- Job: bring the light of status lamps out through the floor of a sealed, cast electronics case, so an installer can read it.
- Datum: the floor's outer face, on the axis of its 4 mm hole. The floor is 2.5 mm thick.
- The lamps sit on a circuit board whose face is 6.2 mm inward of the datum. Leave them at least 1.5 mm.
- A soft ring, 3.5 mm bore and 7 mm outside, is squeezed between floor and board round the light's path. It keeps liquid potting out.
- Outside, cooling fins stand 8.5 mm high, with 10 mm free between them at the hole.
- It goes in from outside and must close the hole to IP67.
- Air from -40 to 65 °C, case up to about 90 °C, sun and rain.
- 200,000 a year.

The pipe has to carry light and plug the hole, so it is one clear polycarbonate moulding, which also stands the 90 °C case. A 3.8 mm shank leaves 0.2 mm in the 4 mm hole for adhesive. A 5.5 mm head overlaps the hole by 0.75 mm all round, stops the pipe at the right depth and gives the glue a face to seal on.

The shank is 4.5 mm long, so it reaches 2 mm past the floor's inner face and stops 1.7 mm short of the board. There it enters the soft ring, whose 3.5 mm bore stretches round it; a 0.3 mm chamfer starts it.

The head stands 1.5 mm proud, well below the fins, with a 0.8 mm rounded edge. The mould parts under the head, so shank and head taper away from that plane and the gate mark stays off the viewing face.

The part in CadQuery (millimetres):

```python
"""Light pipe."""

from math import radians, tan
import cadquery as cq

DRAFT = 1.5
CORE_DRAFT = 3
BORE_DRAFT = 0.6
LIGHT_HEAD = 5.5
LIGHT_PROUD = 1.5
LIGHT_HOLE = 4
LIGHT_LENGTH = 4.5
FIT = 0.2


def lean(length, angle=DRAFT):
    return length * tan(radians(angle))


def taper(length, angle=BORE_DRAFT):
    """What a drafted diameter gains over that length."""
    return 2 * lean(length, angle)


def turned(*profile):
    """A body of revolution about z, from corners (diameter, z)."""
    return (
        cq.Workplane("XZ")
        .polyline([(d / 2, z) for d, z in profile])
        .close()
        .revolve(360, (0, 0, 0), (0, 1, 0))
    )


shank = LIGHT_HOLE - FIT
pipe = (
    turned((0, -LIGHT_LENGTH), (shank - taper(LIGHT_LENGTH), -LIGHT_LENGTH), (shank, 0), (LIGHT_HEAD, 0),
           (LIGHT_HEAD - taper(LIGHT_PROUD, CORE_DRAFT), LIGHT_PROUD), (0, LIGHT_PROUD))
    .faces(">Z").edges().fillet(0.8)
    .faces("<Z").edges().chamfer(0.3)
)

result = pipe
```
